- One of two arms that hold a keyboard desk in front of and below a hanging control console.
- Datum: the console's front plane; forward is positive.
- Console side: two tubular posts, 25 mm across, come down at -105 and -200, each with an M8 screw through it.
- Desk: 6 mm steel plate from 27 to 302 forward, resting on the arm. It has M5 threads at 90 and 240 above this arm.
- Load: a hand pressing 100 N on the desk's far corner puts 220 N on one arm, at the desk's front edge.
- The operator stands close against the desk and reaches under it, so keep it flat.
- Occasional splashes.
- 24 a year.

The weakest place is at the front post, where the M8 hole is. The load acts 302 + 105 = 407 mm ahead of it, which gives 90 Nm. Flat bar of 60 x 10 has 51 mm left beside the 9 mm hole, so the stress is 89,500 / (51 x 10² / 6) = 105 MPa. S235 stands that with a factor of two. Bar of 8 mm would rise to 165 MPa and spring twice as much under the hand.

A rib would be stiffer, but the operator's hands would find it. So the arm is plain flat bar, 480 mm long, which runs 20 mm past the outermost hole at each end.

It has four holes: two of 9 mm for the posts and two of 5.5 for the desk's screws, which come in from below and leave the desk's top clear. Sawn, drilled in a jig and painted.

CAD program (CadQuery, mm):

```python
"""Desk arm. Y is 0 at the console's front plane and runs backward, so forward is -Y; Z is 0 at the arm's top."""

import cadquery as cq

CLEAR = {3: 3.4, 4: 4.5, 5: 5.5, 6: 6.6, 8: 9, 10: 11, 12: 13.5, 16: 17.5, 20: 22}  # ISO 273 medium
DESK_ARM_W = 60
DESK_ARM_T = 10
DESK_SCREWS, DESK_POST_Y = (-240, -90), (105, 200)

front, back = DESK_SCREWS[0] - 20, DESK_POST_Y[1] + 20

result = (
    cq.Workplane("XY")
    .center(0, (front + back) / 2)
    .rect(DESK_ARM_W, back - front)
    .extrude(-DESK_ARM_T)
    .workplane(origin=(0, 0, 0))
    .pushPoints([(0, y) for y in DESK_POST_Y])
    .circle(CLEAR[8] / 2)
    .cutThruAll()
    .pushPoints([(0, y) for y in DESK_SCREWS])
    .circle(CLEAR[5] / 2)
    .cutThruAll()
)
```
